This vertical spindle takes the whole drive of a twelve-beaker stirrer from a belt and hands it to a pinion; its lower end turns a bath agitator. Speed 172.5 rpm, torque 0.9 N m at most, belt pull about 60 N.

All heights are from the lower bearing's upper face, z 0:

- Bearings 8 × 16 × 5 mm, below z 0 and above z 21; end play 0.3 mm.
- Pinion: bore 10 mm, z 2 to 19, M4 set screw at z 15.
- Pulley: bore 8 mm, z 28 to 49, belt middle at z 41.5, M4 set screw at z 31.
- Rubber slinger, bore 7.6 mm, at z -8 to -6.5.
- Coupling sleeve: 8 mm socket, pushed on from below by hand; it hangs on a 2 mm cross pin at z -40. The agitator's rod ends at z -53.
- Hood roof at z 51.

Steam rises from below. One per machine, 60 a year.

Steam decides the metal: stainless 303, which also turns freely. The spindle is turned from both ends, and its journals are ground in one holding so that they run true to each other.

Its shoulders stand 20.7 mm apart, which gives the 0.3 mm of end play between the bearings. The journals are 8.009 mm for a light press. A 13 mm collar up to z 2 carries the pinion on a 9.98 mm seat. Above the upper bearing the shaft drops to 7.98 mm for the pulley and ends at z 48, under the roof.

Flats 0.5 mm deep take both set screws, so burrs can't jam the bores. The tail is 7.95 mm, ends at z -50 and has a 1.5 mm cone, so the sleeve finds it by feel. A 2 mm hole at z -40 takes the pin.

The belt bends the shaft most at the upper bearing: 60 N × 18 mm = 1.1 N m, about 22 MPa.

The part in FreeCAD (millimetres):

```python
"""Drive spindle."""

import FreeCAD as App
import Part
from FreeCAD import Vector

COL_TOP = 490
PLATE_T = 6
PLATE_GAP = 21
PLATE_TOP = COL_TOP + PLATE_T
UPPER_Z = PLATE_TOP + PLATE_GAP
BEARING_BORE = 8
BEARING_W = 5
END_PLAY = 0.3
GEAR_Z = 2
GEAR_FACE = 9
GEAR_BORE = 10
HUB_L = 8
SCREW_Z = GEAR_FACE + HUB_L / 2
COLLAR_D = 13
FLAT_DEPTH = 0.5
FLAT_L = 6
PULLEY_Z, PULLEY_HUB, PULLEY_FACE = UPPER_Z + PLATE_T + 1, 6, 15
PULLEY_L = PULLEY_HUB + PULLEY_FACE
TAIL_D, TAIL_Z, TAIL_CONE = 7.95, 446, 1.5  # the spindle's lower end
PIN_D = 2
PIN_Z = 456


def spindle_steps(tail, top):
    """Diameter, lower and upper end of each step; z = 0 is the shoulder on the lower bearing."""
    shoulder, journal = PLATE_GAP - END_PLAY, BEARING_BORE + 0.009  # m5
    below = [(TAIL_D, TAIL_Z - PLATE_TOP, -9), (journal, -9, 0)] if tail else [(journal, -BEARING_W - 0.5, 0)]
    above = [(journal, shoulder, shoulder + BEARING_W + 0.5)] + [(BEARING_BORE - 0.02, shoulder + BEARING_W + 0.5, PULLEY_Z + PULLEY_L - 1 - PLATE_TOP)] * top
    return below + [(GEAR_BORE, 0, 0.5), (COLLAR_D, 0.5, GEAR_Z), (GEAR_BORE - 0.02, GEAR_Z, shoulder)] + above


def spindle_flats(top):
    """Distance from the axis, middle and length of the flats for the gear and the pulley."""
    return [(GEAR_BORE / 2 - FLAT_DEPTH, GEAR_Z + SCREW_Z, FLAT_L)] + [(BEARING_BORE / 2 - FLAT_DEPTH, PULLEY_Z + PULLEY_HUB / 2 - PLATE_TOP + 1, FLAT_L + 1)] * top


tail = True
top = True

steps = spindle_steps(tail, top)
cylinders = [Part.makeCylinder(d / 2, high - low, Vector(0, 0, low)) for d, low, high in steps]
shaft = cylinders[0].multiFuse(cylinders[1:]).removeSplitter()
for end, size in ((steps[0][1], TAIL_CONE if tail else 0.4), (steps[-1][2], 0.4)):
    rim = [e for e in shaft.Edges if isinstance(e.Curve, Part.Circle) and abs(e.CenterOfMass.z - end) < 1e-4]
    shaft = shaft.makeChamfer(size, rim)
if tail:
    shaft = shaft.cut(Part.makeCylinder(PIN_D / 2, 2 * TAIL_D, Vector(-TAIL_D, 0, PIN_Z - PLATE_TOP), Vector(1, 0, 0)))
for x, z, length in spindle_flats(top):
    shaft = shaft.cut(Part.makeBox(10, 20, length, Vector(x, -10, z - length / 2)))

result = shaft
Part.show(result)
```
